The tool of a press loader is screwed under the tip of its arm, an aluminium tube 60 mm wide and 80 high with a 3 mm wall, too thin to hold the screws. We need a backing piece inside, 300 a year. The tool's centre is 34 mm from the tube's open end, where a plug later reaches 7.5 mm in. Around that centre the tool has four M6 screws on a 40 mm square, which come up through its 6 mm plate, and two 5 mm dowel holes at 19 mm either side, across the arm. Two 6 mm vacuum tubes go down through the middle, where the tube's wall has a 25 mm hole. In the hardest stop the load pulls down with up to 240 N, 128 mm beyond the tool's centre.

The inside of the tube is 54 mm wide, so a 52 mm square slides in from the open end with 1 mm to spare on each side. Centred on the tool, it ends 8 mm from the tube's end and clears the plug by 0.5 mm.

The load tips the tool about the rear edge of its plate, 42 mm behind the tool's centre and 170 mm from the load's line. Taken by the two front screws alone, 62 mm from that edge, it is 240 × 170 / 62 / 2 = 330 N each, little for an M6. A thickness of 12 mm gives them deep threads in aluminium and spreads their pull over the thin wall.

It is sawn from 6061-T6 flat bar, then drilled, reamed and tapped on the mill. The two dowels are pressed into reamed 5 mm holes here and reach down through the wall into the tool, so the tool goes back to the same place. A 25 mm hole in the middle passes the vacuum tubes and leaves 4 mm beside each dowel hole.

CAD program (CadQuery, mm):

```python
"""Tip plate."""

import cadquery as cq


def grid(u, v, about=(0, 0)):
    return [(about[0] + a, about[1] + b) for a in (-u, u) for b in (-v, v)]


LEAD_IN = 0.5  # chamfer at every seat, pilot and dowel hole
INSERT_T = 12
TOOL_SCREWS, TOOL_DOWELS, TOOL_DOWEL, TOOL_HOLE = grid(20, 20), [(0, -19), (0, 19)], 5, 25  # tool face
TIP_PLATE = 52


def seat(plate, spots, d):
    """A reamed or bored hole, H7, with its lead-in."""
    return plate.pushPoints(spots).cskHole(d, d + 2 * LEAD_IN, 90)


plate = (
    cq.Workplane("XY")
    .box(TIP_PLATE, TIP_PLATE, INSERT_T, centered=(True, True, False))
    .faces("<Z")
    .workplane(origin=(0, 0, 0))
    .tag("tool_face")
    .pushPoints(TOOL_SCREWS)
    .hole(6)
)
plate = seat(plate.workplaneFromTagged("tool_face"), TOOL_DOWELS, TOOL_DOWEL)
plate = plate.workplaneFromTagged("tool_face").hole(TOOL_HOLE)

result = plate
```
